- Shows the operator's name above the head of an inspection robot, on a field of at least 400 x 200.
- Datum: middle of the head's tilt axis, 1,430 above the floor with the head down; x sideways, y to the rear, z up.
- It may be attached only to the head's middle housing. This has a flat painted back at y = 80, from x = -75 to 75 and z = -66 to 66. No screws may enter it.
- Camera pods begin at x = ±76 on both sides. They turn about the tilt axis and sweep a radius of 104.
- Doors are 2,000 high.
- The head swings from side to side at 60 degrees/s; keep within 400 of the middle.
- Indoors, 100 a year.

The pods leave only a narrow way up from the housing, so the board is a wide field on a tab. I rout both in one piece from 5 mm ABS sheet; under a laser ABS melts, catches fire easily and gives off poisonous fumes. A 6 mm cutter leaves a radius of 3 in the two corners between tab and field, which stays clear of the pods.

The field is 478 x 241 with corners of radius 68. Its lower edge lies at z = 78. With the housing's back at y = 80, that edge is √(80² + 78²) = 112 from the tilt axis, 8 clear of the pods' sweep. Any lower and a tilting pod would come close to it. The top is at z = 319, or 1,749 above the floor, under the door.

The tab is 140 wide and passes between the pods with 6 to spare on each side. It runs down to z = -60, so 140 x 126 of it lies flat on the housing. Double-sided tape there holds the board's 0.7 kg with ease and needs no holes.

CAD program (CadQuery, mm):

```python
"""Sign, drawn flat: x sideways, y the height above the floor (the tilt axis is at 1430), z to the robot's front; the taped face is at z = 5."""

import cadquery as cq

SIGN_X0, SIGN_X1, SIGN_Z0, SIGN_Z1, SIGN_R, SIGN_T = -218, 260, 1508, 1749, 68, 5
SIGN_TAB = (140, 1370)  # width and lower end of the tab that is taped to the head

plate = (
    cq.Workplane("XY", origin=(SIGN_X0, SIGN_Z0, 0))
    .box(SIGN_X1 - SIGN_X0, SIGN_Z1 - SIGN_Z0, SIGN_T, centered=False)
    .edges("|Z")
    .fillet(SIGN_R)
)
tab = (
    cq.Workplane("XY", origin=(0, SIGN_TAB[1], 0))
    .box(SIGN_TAB[0], SIGN_Z1 - SIGN_TAB[1] - SIGN_R, SIGN_T, centered=(True, False, False))
    .edges("|Z")
    .fillet(15)
)

result = plate.union(tab)
```
